Each robot arm turns on a hollow shaft: 100 a year. Measure along its axis from the bearing block's inner face, outward positive. Two bearings, 17 x 26 x 5 mm, lie at 0 to 5 and 48 to 53; the block ends at 56. The arm's hub meets the shaft at 78: 36 mm across, 14 mm bore, four M4 screws on a 27 mm circle, at 45 degrees to the vertical while the arm hangs. Inboard, a clutch with a 17.1 mm bore fills 0 to −36, and its disc spring, with a 16.3 mm bore, −36 to −38, pressed by an M16 x 1 nut to −46. It slips at 10 N m, and passes torque through a collar screw at −19.5 and a 3.8 mm washer tab at −34.5. A fixed 8 mm pin, 23 mm straight below the axis, sticks out of the block to 68 and must stop the arm 35 degrees back and 125 forward. A 6 x 5 mm plug passes through the shaft. Visitors pull sideways with 60 N, 474 mm below the axis.

The sideways pull is the hard case: 60 N x 0.474 m = 28 N m at the outer bearing. The plug measures 7.8 mm across its corners, so the bore is 9 mm, and a 17 mm shaft round it sees 64 MPa. C45 steel takes that easily. I turn shaft and flange in one piece, so no joint lies between flange and bearings. A 19.5 mm shoulder at 53 stops the outer bearing. A keyway 4.2 mm wide takes the collar's screw and the washer's tab. Even if only the 13 mm core inside it counts, 10 N m make 30 MPa. The 36 mm flange is 20.5 mm thick, which leaves room in its rim for two reamed holes for 6 mm dowels. These meet the fixed pin, so a forced arm loads the flange and not the clutch. The shaft is blackened against rust.

The model, in build123d:

```python
"""Shoulder shaft. Its axis is z, outward positive, and the bearing block's inner face is at z = 128. In the middle of the travel the fixed pin lies toward -y."""

import math
from build123d import *

CUT = Mode.SUBTRACT
DOWN = (0, 0, -1)
FRONT = (0, -1, 0)
SIDES = (1, -1)  # left, right
SHEET = 3.04
GEAR_W = 8
HOUSING_X = 128
HOUSING_L = 56
HOUSING_LIP = 3
COLLAR_NOSE = 16
COLLAR_T = 7
LINING = 1
DISC_SPRING = 1.8
GEAR_X = HOUSING_X - COLLAR_NOSE - COLLAR_T - LINING - GEAR_W
NUT_X = GEAR_X - LINING - SHEET - DISC_SPRING
SHAFT_END, FLANGE_X, FLANGE_D, FLANGE_PCD, SHAFT_BORE, HUB_BORE = 79, 206, 36, 27, 9, 14
KEYWAY = 4.2
KEYWAY_FLOOR = 6.5
SHOULDER_STOPS, BLOCK_DOWEL, BLOCK_DOWEL_R, SHAFT_DOWEL, SHAFT_DOWEL_X = (-35, 125), (8, 28, 16), 23, (6, 18, 10), 191  # dowels: diameter, length, depth
DOWEL_GRIP = 0.03
CORE = {2.5: (2.05, 0.45), 3: (2.5, 0.5), 4: (3.3, 0.7), 5: (4.2, 0.8), 6: (5, 1), 8: (6.8, 1.25), 10: (8.5, 1.5)}  # tap drill, pitch


def circle_of(d, count=4, start=45):
    return [(d / 2 * math.cos(a), d / 2 * math.sin(a)) for a in (math.radians(start + 360 * k / count) for k in range(count))]


def outline(corners):
    """A face through corners (x, y) or (x, y, radius)."""
    runs = []
    for before, corner, after in zip(corners[-1:] + corners[:-1], corners, corners[1:] + corners[:1]):
        p = Vector(*corner[:2])
        a, b = (Vector(*before[:2]) - p).normalized(), (Vector(*after[:2]) - p).normalized()
        half, r = math.radians(a.get_angle(b)) / 2, corner[2] if len(corner) > 2 else 0
        runs.append((p + a * (r / math.tan(half)), p + (a + b).normalized() * (r / math.sin(half) - r), p + b * (r / math.tan(half))) if r else (p,))
    edges = []
    for run, following in zip(runs, runs[1:] + runs[:1]):
        edges += [Edge.make_three_point_arc(*run)] if len(run) > 1 else []
        edges += [Edge.make_line(run[-1], following[0])] if (run[-1] - following[0]).length > 1e-6 else []
    return facing_up(Face(Wire(edges)))


def facing_up(face):
    return face if face.normal_at().Z > 0 else -face


def oblong(w, h, r=0, x=0, y=0):
    return outline([(x + u * w / 2, y + v * h / 2, r) for u, v in ((1, -1), (1, 1), (-1, 1), (-1, -1))])


def prism(face, low, high, plane=Plane.XY):
    return Solid.extrude(plane.offset(low) * face, plane.z_dir * (high - low))


def pad(face, low, high, plane=Plane.XY, mode=Mode.ADD):
    add(prism(face, low, high, plane), mode=mode)


def peg(d, start, along, length):
    return Solid.make_cylinder(d / 2, length, Plane(start, z_dir=along))


def spun(profile):
    """A solid about z from points (r, z); a third number is the radius of the arc that leads to a point."""
    edges = [RadiusArc(a[:2], b[:2], b[2], mode=Mode.PRIVATE).edge() if len(b) > 2 else Edge.make_line(a[:2], b[:2]) for a, b in zip(profile, profile[1:] + profile[:1])]
    return Solid.revolve(Plane.XZ * Face(Wire(edges)), 360, Axis.Z)


def turned(profile, mode=Mode.ADD):
    with BuildLine():
        solid = spun(profile)
    add(solid, mode=mode)


def bore_line(d, low, high, edge=0.3):
    """Closes a turned profile from its upper face to its lower one: a bore with a lead-in at each end."""
    return [(d / 2 + edge, high), (d / 2, high - edge), (d / 2, low + edge), (d / 2 + edge, low)]


def hole(d, start, along, depth, **more):
    return {"at": tuple(start), "along": tuple(along), "d": d, "depth": depth, **more}


def tap(size, start, along, depth, through=False):
    core, pitch = CORE[size]
    return hole(core, start, along, depth + (3 * pitch + (core if through else 0)), tap=size, tap_depth=depth + (2 * pitch if through else 0))


def drill(listed):
    """Drilled, reamed, tapped and countersunk holes; threads are drawn at their major diameter."""
    for h in listed:
        start, way = Vector(h["at"]), Vector(h["along"]).normalized()
        cutters = [peg(h.get("ream", h["d"]), start - way, way, h["depth"] + 1)]
        if "tap" in h:
            cutters.append(peg(h["tap"], start - way, way, h["tap_depth"] + 1))
        if "countersink" in h:
            cutters.append(Solid.make_cone(h["countersink"] / 2, 0, h["countersink"] / 2, Plane(start, z_dir=way)))
        for cutter in cutters:
            add(cutter, mode=CUT)


def dowel_hole(size, start, along):
    d, _, depth = size
    return hole(d - 0.2, start, along, depth + 1, ream=d - DOWEL_GRIP)


SHAFT_SHOULDER = HOUSING_X + HOUSING_L - HOUSING_LIP
SHAFT_THREAD = (16, 1, SHAFT_END, NUT_X + 0.3)  # M16 x 1, from and to
RELIEF, FLANGE_BACK = SHAFT_THREAD[3] + 1.5, HOUSING_X + HOUSING_L + 1.5
SHAFT_PROFILE = [(7.3, SHAFT_END), (8, SHAFT_END + 0.7), (8, SHAFT_THREAD[3]), (7.25, SHAFT_THREAD[3]), (7.25, RELIEF), (8, RELIEF), (8.5, RELIEF + 0.5),
                 (8.5, SHAFT_SHOULDER), (9.75, SHAFT_SHOULDER), (9.75, FLANGE_BACK), (FLANGE_D / 2 - 0.5, FLANGE_BACK), (FLANGE_D / 2, FLANGE_BACK + 0.5), (FLANGE_D / 2, FLANGE_X),
                 (HUB_BORE / 2 - 0.03, FLANGE_X), (HUB_BORE / 2 - 0.03, FLANGE_X + 2.5), (HUB_BORE / 2 - 0.53, FLANGE_X + 3), *bore_line(SHAFT_BORE, SHAFT_END, FLANGE_X + 3, 0.5)]
SHAFT_TURN = sum(SHOULDER_STOPS) / 2  # with the arm hanging, the shaft stands so far from the middle of its travel
DOWEL_SPREAD = SHOULDER_STOPS[1] - SHAFT_TURN + math.degrees(math.asin((BLOCK_DOWEL[0] + SHAFT_DOWEL[0]) / 2 / BLOCK_DOWEL_R))
SHAFT_DOWEL_WAYS = [Vector(FRONT).rotate(Axis.Z, s * DOWEL_SPREAD) for s in SIDES]
SHAFT_HOLES = ([tap(4, (x, y, FLANGE_X), DOWN, 7) for x, y in circle_of(FLANGE_PCD, 4, 0)]
               + [dowel_hole(SHAFT_DOWEL, way * FLANGE_D / 2 + Vector(0, 0, SHAFT_DOWEL_X), -way) for way in SHAFT_DOWEL_WAYS])
KEYWAY_ENDS = (SHAFT_END - 5, HOUSING_X - COLLAR_NOSE - 0.5)
KEYWAY_OUTLINE = oblong(KEYWAY, KEYWAY_ENDS[1] - KEYWAY_ENDS[0], 2.05, 0, sum(KEYWAY_ENDS) / 2)

with BuildPart() as part:
    turned(SHAFT_PROFILE)
    pad(KEYWAY_OUTLINE, -10, -KEYWAY_FLOOR, Plane.XZ, CUT)  # for the collar's screw and the washer's tab
    drill(SHAFT_HOLES)

result = part.part
```
